A wheeled machine lifts a carriage along an upright guide. This piece is the lower part of that upright. Datum: the middle of its foot; z up, y toward the carriage, x away from the rungs.

- It stands on a beam. Two M8 screws come up at y ±15 and reach 19 mm into it.
- At z = 1,515 an upper mast, 30 (x) × 60 (y) with 8 mm slots, continues it. Two 8 × 40 dowels at y ±15 sit half in each.
- Rungs butt against x = −15 at z = 590 and 1,145. Their ends have M8 threads at y +15, 15 above and below those heights. A third, at 1,485, hangs on a corner bracket with M6 screws.
- A 15 mm guide rail with M4 screws runs up the carriage side from z = 115. Its two lengths meet at 1,335 and must line up.
- Below the rail, M6 screws in the same slot hold a corner bracket, 28 mm wide, at z = 40 and a 20 mm buffer at z = 104.5.
- When the machine is dragged: 1.1 kN along the mast and 30 N m at its foot, about y.
- 300 a year.

Rail, rungs, brackets and upper mast all need fixings along the length, so a 30 × 60 slotted profile in 6063-T6 suits: saw it to 1,515 mm and machine only the joints and the rail's bed.

- **Foot:** both cores are tapped M8, 24 deep. The worst pull is 1.1 kN + 30 / 0.015 = 3.1 kN, or 1.55 kN a screw. Over 19 mm of thread that is 1,550 / (π × 8 × 19 × 0.5) = 6.5 MPa.
- **Rungs:** four 9 mm cross holes have 14 mm counterbores, 9 deep, so the heads bear on the slot's floor and not on its thin lips.
- **Rail:** a bed 15.04 wide and 1 deep is milled along the carriage side, from z = 110 to the top. Pushing both rail lengths against the same shoulder lines them up. A bed down to the foot would also run under the foot's bracket and the buffer, which would bridge it, and leave the slot's lips there 1.2 mm thick with nothing behind them. An M6 screw at 5 N m pulls 5 / (0.2 × 0.006) = 4.2 kN, half on each lip; with a 16 mm nut and a lever of 1.6 mm that is 2,100 × 1.6 / (16 × 1.2² / 6) = 875 MPa, and 6063-T6 yields near 200. Below z = 110 the lips keep their 2.2 mm and lie against bracket and buffer, so the nuts squeeze them and don't bend them. The buffer's nut has the least of full lip, 13.5 mm: 2,100 / (13.5 × 3.7) = 42 MPa. Rubber wouldn't back the lips, so the buffer's designer is asked for a steel foot on it, 20 mm across and 2 thick. The bed is cut with an 8 mm cutter: it has its full width from 114, and the rail starts at 115.
- **Top:** the cores are reamed to 7.98, 22 deep, so the dowels press in and stay when the upper mast comes off.

The profile is anodised black.

The part in build123d (millimetres):

```python
"""Lower mast."""

from build123d import *

PX, NX, PY, NY, PZ, NZ = (1, 0, 0), (-1, 0, 0), (0, 1, 0), (0, -1, 0), (0, 0, 1), (0, 0, -1)
FROM_BASE = (Align.CENTER, Align.CENTER, Align.MIN)
CLEAR = {3: 3.4, 4: 4.5, 5: 5.5, 6: 6.6, 8: 9}  # ISO 273 medium
TIGHT = 0.02
NARROW, WIDE, CORE_D, CORE_AT, PROFILE_R = 30, 60, 6.8, 15, 2
SLOT_FLANK = [(4.1, 0), (4.1, 2.2), (8.25, 2.2), (8.25, 4.75), (4, 9)]  # half width, depth
SLOT_DEPTH = SLOT_FLANK[-1][1]
VOID_QUARTER = [(12.8, 4.7), (9.3, 4.7), (4.8, 9.2)]
CORE_THREAD, JOINT_SINK = 24, (14, SLOT_DEPTH)  # heads bear on the slot's floor, not on its lips
DEEP_GRIP = 20  # a screw across the wide side sinks through the hollow and bears on the last core
DEEP_SINK, WASHER_SINK = (14, WIDE - DEEP_GRIP), (17, WIDE - DEEP_GRIP)
CORES = (-CORE_AT, CORE_AT)
FRAME_W, FRAME_UNDER, FRAME_FRONT, SIDE_L = 440, 105, -270, 450
FRAME_TOP = FRAME_UNDER + NARROW
SIDE_X, SIDE_FRONT, CROSS_L = FRAME_W / 2 - WIDE / 2, FRAME_FRONT + WIDE, FRAME_W - 2 * WIDE
BLOCK_MID = 160
BLOCK_SINK = (11, SLOT_DEPTH)
MAST_X, POST_X, LADDER_Y, LADDER_TOP = SIDE_X - CORE_AT, -105, WIDE / 2, 1650
UPPER_L = 650  # machine and raised carriage stay under a 2.4 m ceiling
POST_L = LADDER_TOP - FRAME_TOP
MAST_IN, MAST_OUT, POST_IN = MAST_X - NARROW / 2, MAST_X + NARROW / 2, POST_X + NARROW / 2
RUNG_L = MAST_IN - POST_IN
LOW_RUNG, MID_RUNG, TOP_RUNG = RUNG_ZS = (725, 1280, LADDER_TOP - WIDE / 2)
SPLICE_PIN, SPLICE_DEPTH = (8, 40), 22  # a dowel in each core locates the upper mast
BAR_L = 355
ARM_L = 90
COMPUTER_Z = 1530
BAR_X = MAST_OUT - BAR_L
RAIL_W = 15
RAIL_BED = (RAIL_W + 0.04, 1)  # wide, deep: milled along both masts; both rails are pushed against its shoulder toward +x
BED_START, BED_R = 110, 4  # leaves full lips for the foot's bracket and the buffer; an 8 mm cutter's corners end before the rail, at 115


def facing(point, way, along=None):
    """A place whose z axis points that way."""
    return Location(Plane(point, x_dir=along or (PY if way[0] else PX), z_dir=way))


def pegs(points, way, d, length, mode=Mode.ADD):
    with Locations(*[facing(point, way) for point in points]):
        Cylinder(d / 2, length, align=FROM_BASE, mode=mode)


def holes(points, way, d, depth):
    pegs(points, way, d, depth, Mode.SUBTRACT)


def counterbored(points, way, size, sink, depth):
    holes(points, way, CLEAR[size], depth)
    holes(points, way, *sink)


def outline(points, plane=Plane.XY):
    """A sketch through the points; a third number rounds that corner."""
    with BuildSketch(plane) as sketch:
        turn = sum(a[0] * b[1] - a[1] * b[0] for a, b in zip(points, [*points[1:], points[0]]))
        Polygon(*[point[:2] for point in (points if turn > 0 else points[::-1])], align=None)
        for x, y, radius in (point for point in points if len(point) == 3):
            fillet(sketch.vertices().sort_by_distance((x, y, 0))[0], radius)
    return sketch.sketch


def profile_outline():
    points = []
    for (nx, ny), reach, half, places in (((1, 0), NARROW / 2, WIDE / 2, CORES), ((0, 1), WIDE / 2, NARROW / 2, (0,)), ((-1, 0), NARROW / 2, WIDE / 2, CORES), ((0, -1), WIDE / 2, NARROW / 2, (0,))):
        face = [(place + along, reach - deep) for place in places for along, deep in [(-w, d) for w, d in SLOT_FLANK] + SLOT_FLANK[::-1]]
        points += [(nx * out - ny * along, ny * out + nx * along) for along, out in face] + [(nx * reach - ny * half, ny * reach + nx * half, PROFILE_R)]
    return points


def profile_void():
    half = VOID_QUARTER + [(-x, y) for x, y in VOID_QUARTER[::-1]]
    return half + [(-x, -y) for x, y in half]


def across_narrow(side, heights, cores=CORES):
    return [(side * NARROW / 2, y, z) for z in heights for y in cores], (-side, 0, 0), 8, JOINT_SINK, NARROW


def across_wide(heights, sink=DEEP_SINK):
    return [(0, WIDE / 2, z) for z in heights], NY, 8, sink, WIDE


PROFILES = {
    "end member": (FRAME_W, (), [([(NARROW / 2, c, FRAME_W / 2 + s * BLOCK_MID) for s in (-1, 1) for c in CORES], NX, 6, BLOCK_SINK, NARROW),
                                 across_wide([FRAME_W / 2 + s * SIDE_X + c for s in (-1, 1) for c in CORES])]),
    "side member": (SIDE_L, ("start", "end"), [across_narrow(-1, [LADDER_Y + c - SIDE_FRONT for c in CORES], [-CORE_AT])]),
    "cross member": (CROSS_L, (), [across_narrow(-1, [POST_X + CROSS_L / 2])]),
    "lower mast": (POST_L, ("start",), [across_narrow(1, [z + c - FRAME_TOP for z in (LOW_RUNG, MID_RUNG) for c in CORES], [CORE_AT])]),
    "upper mast": (UPPER_L, ("end",), []),
    "post": (POST_L, ("start",), [across_narrow(-1, [z + c - FRAME_TOP for z in RUNG_ZS for c in CORES], [CORE_AT]), across_wide([COMPUTER_Z + c - FRAME_TOP for c in CORES])]),
    "rung": (RUNG_L, ("start", "end"), []),
    "tray bar": (BAR_L, ("end",), [across_wide([POST_X - BAR_X], WASHER_SINK)]),
    "computer arm": (ARM_L, ("start", "end"), []),
}


def profile(name):
    length, ends, cross_holes = PROFILES[name]
    with BuildPart() as part:
        extrude(outline(profile_outline()), amount=length)
        extrude(outline(profile_void()), amount=length, mode=Mode.SUBTRACT)
        holes([(0, c, 0) for c in CORES], PZ, CORE_D, length)
        for end in ends:
            holes([(0, c, length if end == "end" else 0) for c in CORES], NZ if end == "end" else PZ, 8, CORE_THREAD)
        for screws in cross_holes:
            counterbored(*screws)
    return part.part


name = "lower mast"
splice = POST_L
way = NZ
bore = SPLICE_PIN[0] - TIGHT

width, depth = RAIL_BED
with BuildPart() as part:
    add(profile(name))
    bed = [(-width / 2, BED_START, BED_R), (width / 2, BED_START, BED_R), (width / 2, splice), (-width / 2, splice)]
    extrude(outline(bed, Plane.XZ.offset(-WIDE / 2)), amount=depth, mode=Mode.SUBTRACT)
    holes([(0, c, splice) for c in CORES], way, bore, SPLICE_DEPTH)

result = part.part
```
